When there is no current, a fitter presses this button to shift an air valve, ideally with no more than 15 N: 1 mm of travel must push a level plunger 0.35 mm aside until it meets its stop. Heights are from the plunger's axis: the upright bore is 3.5 mm wide up to 6.8 mm, 4.1 mm from 7.3 mm and 6.1 mm from a step at 8.8 mm to its mouth at 14 mm, and two 1 mm keeper pins cross at 7.8 mm, 1.35 mm either side of the button's axis. A spring 4.7 mm inside and 4.2 mm long at rest stands on the step and gives 5.0 to 6.5 N, a 1.8 × 1 mm O-ring must hold 1.5 MPa, and the plunger's nose, bevelled at 30° to its face above 1.8 mm, rests 0.65 mm from the button's axis; 50,000 buttons a year.

The finger pushes down but the plunger moves level, so the tip is a cone at 30° to the button's axis. The last 0.61 mm of travel gives 0.61 × tan 30° = 0.35 mm.

The button is turned from brass rod and nickel-plated. A moulded one would have a parting line across the O-ring's groove. That groove has a 1.8 mm root, which squeezes the ring by 15% in the 3.5 mm bore. It lies below the pins, so they stay on the dry side.

The pins sit in a 2.5 mm long neck: 1 mm for the pin, 1 mm for travel and 0.5 mm spare, so that the plunger's stop ends the stroke. The neck is 1.6 mm thick, and 15 N puts 7.5 MPa on it.

The 6 mm head carries the spring and lies flush with the mouth, where it is not easily knocked.

At 1.0 MPa, air adds 9.6 N to the spring's 6.5 N, so 15 N is missed.

The part in OpenSCAD (millimetres):

```openscad
// Override button, head up. z = 0 is its tip, which at rest is 2.8 mm above the plunger's axis.

$fn = 96;

RING_GROOVE = 1.4;
EDGE = 0.3;
BUTTON_D = 6;
BUTTON_L = 11.2;
BUTTON_HEAD = 1;
BUTTON_STEM = 3.4;
BUTTON_TIP = 2;
BUTTON_NECK = 1.6;
WEDGE = 30;
BUTTON_TRAVEL = 1;
BUTTON_RESERVE = 0.5;
BUTTON_RING_AT = 2.7;
BUTTON_RING_ROOT = 1.8;
BUTTON_DIMPLE = 0.7;
KEEPER_D = 1;
KEEPER_AT = 5;
KEEPER_GROOVE = KEEPER_D + BUTTON_TRAVEL + BUTTON_RESERVE;
eps = 0.01;

tip = BUTTON_TIP / 2;
stem = BUTTON_STEM / 2;

// Half section of a tube, as (radius, z).
module tube(outer, inner, z0, z1) {
    translate([inner / 2, z0])
        square([(outer - inner) / 2, z1 - z0]);
}

module stem_profile() {
    // its cone wedges the plunger off the seat
    polygon([
        [0, 0],
        [tip, 0],
        [stem, (stem - tip) / tan(WEDGE)],
        [stem, BUTTON_L],
        [0, BUTTON_L]
    ]);
}

module head_profile() {
    polygon([
        [0, BUTTON_L - BUTTON_HEAD],
        [BUTTON_D / 2, BUTTON_L - BUTTON_HEAD],
        [BUTTON_D / 2, BUTTON_L - EDGE],
        [BUTTON_D / 2 - EDGE, BUTTON_L],
        [0, BUTTON_L]
    ]);
}

module dimple_profile() {
    polygon([
        [0, BUTTON_L - BUTTON_DIMPLE],
        [1.2, BUTTON_L],
        [1.2, BUTTON_L + eps],
        [0, BUTTON_L + eps]
    ]);
}

module button() {
    rotate_extrude()
        difference() {
            union() {
                stem_profile();
                head_profile();
            }
            dimple_profile();
            tube(BUTTON_D, BUTTON_NECK, KEEPER_AT - KEEPER_D / 2, KEEPER_AT - KEEPER_D / 2 + KEEPER_GROOVE);
            tube(BUTTON_D, BUTTON_RING_ROOT, BUTTON_RING_AT - RING_GROOVE / 2, BUTTON_RING_AT + RING_GROOVE / 2);
        }
}

button();
```
